Design the upright member that centres an H14 filter sideways on its sheet-metal seat and keeps the seat flat beside it. The filter is 700 wide, 610 high and 100 deep. Taking the seat's face and the middle of the surrounding frame as datum, the guiding faces belong at ±352. Two level angles, with faces at ±306 and legs that reach 32 further out on the seat, end against these faces. Along each upright side the filter's gasket pushes the 1.5 mm seat back with 0.54 N/mm, while clamp rods at heights of ±325 pull it forward. Upright clamp bars run 104 in front of the seat. Filtered air passes, so nothing may rust or shed. Yearly need: 2000.

The gasket load acts between two rods 650 apart, and the bare seat is far too thin to span that. The guide is therefore a beam as well as a fence: an angle of 1.5 mm stainless 304, laser-cut and folded once, then welded to the seat.

One leg stands 70 forward. It guides the filter over most of its depth and stays clear of the clamp bars at 104. The other leg lies 32 wide on the seat, pointing away from the filter. The section has a second moment of about 80,000 mm⁴, so 0.54 N/mm over 650 bends it about 0.08 mm, little beside a gasket squeezed by 2 mm.

With the faces at ±352 the filter has 2 mm a side. The length of 676 covers the outer edges of both level angles' legs, 2 x (306 + 32), so the frame closes at its corners.

CAD program (OpenSCAD, mm):

```openscad
// Filter guide, drawn lying along x, about its mid-length: y = 0 is the guiding face, which belongs 352 from the frame's middle,
// z = 0 is the seat's face, and the filter is on the +y side.

$fn = 96;

DECK_T = 1.5;
HEPA_H = 610;
// a frame of angles carries the filter, and keeps the seat flat under its gasket
REST_REACH = 70;
REST_LEG = 32;
REST_PLAY = 2;
REST_SPAN = HEPA_H + REST_PLAY;

length = REST_SPAN + 2 * REST_LEG;

// Points of the bend, from the flat leg to the upright one.
function bend(centre, r) =
    [for (i = [0 : $fn / 4]) let (a = -90 + i * 360 / $fn) centre + r * [cos(a), sin(a)]];

function reversed(points) = [for (i = [len(points) - 1 : -1 : 0]) points[i]];

// Section of a folded angle with its outer corner at the origin; the inner radius is one thickness.
module folded(leg, reach, t) {
    r = t;
    centre = [-(r + t), r + t];
    polygon(concat(
        [[-leg, 0]],
        bend(centre, r + t),
        [[0, reach], [-t, reach]],
        reversed(bend(centre, r)),
        [[-leg, t]]
    ));
}

module angle() {
    rotate([90, 0, 90])
        linear_extrude(height = length, center = true)
            folded(REST_LEG, REST_REACH, DECK_T);
}

angle();
```
